A standard hobby servo drives each joint of a crawling robot, and this part holds it. Origin on the servo's shaft; x toward the next module, y along the shaft away from the horn, z up; mm.

- Servo: case 40.4 × 19.8, shaft 10.2 from one end. Its long end points 48° below +x. The lugs (54.4 × 18, holes on 48 × 10) seat at y = -8, and the case continues toward +y.
- The lead's grommet stands 3 out of the short end, beyond the lugs on the +y side.
- Body frame: bears at y = -6, with M3 screws at x = 28, z = 13.5 and -29.
- Next module: bolts to a face at x = 35, z from -33 to 19. This part fills it from y = -26 to -6, with M3 holes at y = -15, z = 8 and -22.
- Torque: 0.40 N m at stall, either way.
- 120 a year; students remove the servo with hand tools.

The servo's seat and the end face stand at right angles, so a single bend in 2 mm aluminium 5052 makes the part. Laser cutting suits the slanted outline, and the screw holes are drilled in a jig after bending.

With a closed window that fits the case, the lead and its grommet, which stands 3 mm out, would have to be worked through at a tilt. The seat is therefore a jaw, open on the lower side, and the servo slides in sideways with its lead attached. The jaw leaves 0.3 mm on three sides of the case.

The lugs take the torque: 0.40 / 0.048 = 8 N at each of two bolts, one at each end. That is little, so the metal behind the jaw is a 4.7 mm bar. A strut runs from it to the top corner of the flange, with a triangular window between them.

The flange fills its share of the end face and carries two of the four coupling holes.

CAD program (OpenSCAD, mm):

```openscad
// Servo carrier. Part A: holds the servo slantwise, and its flange is the rest of the end plate.

$fn = 96;

SHEET = 2;
BEND_R = 2;                      // inside radius of all bends
BEND = SHEET + BEND_R;           // a bend's reach from the outer face
SIDE = 52;                       // end plates are square
HALF = SIDE / 2;
MID = -7;                        // middle of the end plates: the axis lies high
TOP = MID + HALF;
BOTTOM = MID - HALF;
BODY_L = 35;
CORNER_R = 1;
M3_CLEAR = 3.4;
M3_CLOSE = 3.2;
COUPLING = 30;                   // square of M3 holes: modules join in line or turned 90 degrees
WINDOW_ARM = 20;                 // cross-shaped window of the end plates
WINDOW_SPAN = 42;
WEB = 2.1;                       // flat between a window and a bend
SLANT = 48;
CASE_L = 40.4;
CASE_W = 19.8;
SHAFT_IN = 10.2;
CASE_MID = CASE_L / 2 - SHAFT_IN;
LUG_W = 18;
LUG_PITCH = [48, 10];
HORN_TOP = 16;
CARRIER_Y = -HALF + SHEET + HORN_TOP;  // face of the carrier that takes the lugs
SERVO_PLAY = 0.3;
CARRIER_BAR = 4.7;
CARRIER_END = 19;
TIE_X = 28;                      // bolts between carrier and body frame
TIE_Z = [13.5, -29];

// x and z in the body of a point given along and across the servo.
function slanted(along, across) =
    let (c = cos(SLANT), s = sin(SLANT))
    [along * c + across * s, across * c - along * s];

LUG_HOLES = [for (a = [-1, 1], b = [1, -1]) [CASE_MID + a * LUG_PITCH[0] / 2, b * LUG_PITCH[1] / 2]];

// Points of the arc that rounds corner p between its neighbours a and b.
function corner_arc(a, p, b, r) =
    r == 0 ? [p] :
    let (
        u = (a - p) / norm(a - p),
        v = (b - p) / norm(b - p),
        half = acos(u * v) / 2,
        centre = p + (u + v) / norm(u + v) * r / sin(half),
        start = p + u * r / tan(half) - centre,
        from = atan2(start[1], start[0]),
        sweep = sign(cross(v, u)) * (180 - 2 * half),
        steps = ceil($fn * abs(sweep) / 360)
    )
    [for (i = [0:steps]) centre + r * [cos(from + sweep * i / steps), sin(from + sweep * i / steps)]];

// Polygon with a radius for each corner; 0 leaves it sharp.
module rounded_polygon(points, radii) {
    n = len(points);
    polygon([for (i = [0:n - 1])
        each corner_arc(points[(i + n - 1) % n], points[i], points[(i + 1) % n], radii[i])]);
}

// A cut-out with rounded corners.
module window(corners) {
    rounded_polygon(corners, [for (p = corners) CORNER_R]);
}

// A quarter bend that rounds the outer corner x, y between the end plate and the cheek.
module bend(x, y) {
    translate([x - BEND, y - BEND, BOTTOM])
        linear_extrude(SIDE)
            intersection() {
                difference() {
                    circle(BEND);
                    circle(BEND_R);
                }
                square(2 * BEND);
            }
}

CARRIER_FLAT = [-HALF, CARRIER_Y + SHEET - BEND];

// The flat of the end plate; x and y are the body's y and z, from the middle of the plate.
module carrier_plate_sketch() {
    y0 = -WINDOW_SPAN / 2;
    y1 = CARRIER_FLAT[1] - WEB;
    arm = WINDOW_ARM / 2;
    difference() {
        rounded_polygon(
            [[CARRIER_FLAT[0], -HALF], [CARRIER_FLAT[1], -HALF], [CARRIER_FLAT[1], HALF], [CARRIER_FLAT[0], HALF]],
            [CORNER_R, 0, 0, CORNER_R]);
        window([[y0, -arm], [y1, -arm], [y1, arm], [y0, arm]]);
        for (v = [1, -1])
            translate([-COUPLING / 2, v * COUPLING / 2])
                circle(d = M3_CLEAR);
    }
}

// Cheek of the carrier: a jaw for the servo, open to the lower side, and a strut to the top corner.
module carrier_sketch() {
    first = -SHAFT_IN - SERVO_PLAY;
    last = CASE_L - SHAFT_IN + SERVO_PLAY;
    jaw = CASE_W / 2 + SERVO_PLAY;
    back = jaw + CARRIER_BAR;
    lip = -LUG_W / 2;
    toe = (lip * cos(SLANT) - BOTTOM) / sin(SLANT);
    difference() {
        rounded_polygon(
            [[BODY_L - BEND, BOTTOM], [BODY_L - BEND, TOP],
             slanted(0, back), slanted(-CARRIER_END, back), slanted(-CARRIER_END, lip),
             slanted(first, lip), slanted(first, jaw), slanted(last, jaw), slanted(last, lip),
             slanted(toe, lip)],
            [0, 0,
             CORNER_R, 9, 3,
             CORNER_R, CORNER_R, CORNER_R, CORNER_R,
             CORNER_R]);
        window([slanted(5, back), slanted(23, back), [slanted(23, back)[0], 10.5]]);
        for (p = LUG_HOLES)
            translate(slanted(p[0], p[1]))
                circle(d = M3_CLOSE);
        for (z = TIE_Z)
            translate([TIE_X, z])
                circle(d = M3_CLOSE);
    }
}

module carrier() {
    translate([0, CARRIER_Y + SHEET, 0])
        rotate([90, 0, 0])
            linear_extrude(SHEET)
                carrier_sketch();
    bend(BODY_L, CARRIER_Y + SHEET);
    translate([BODY_L - SHEET, 0, MID])
        rotate([90, 0, 90])
            linear_extrude(SHEET)
                carrier_plate_sketch();
}

union() {
    carrier();
}
```
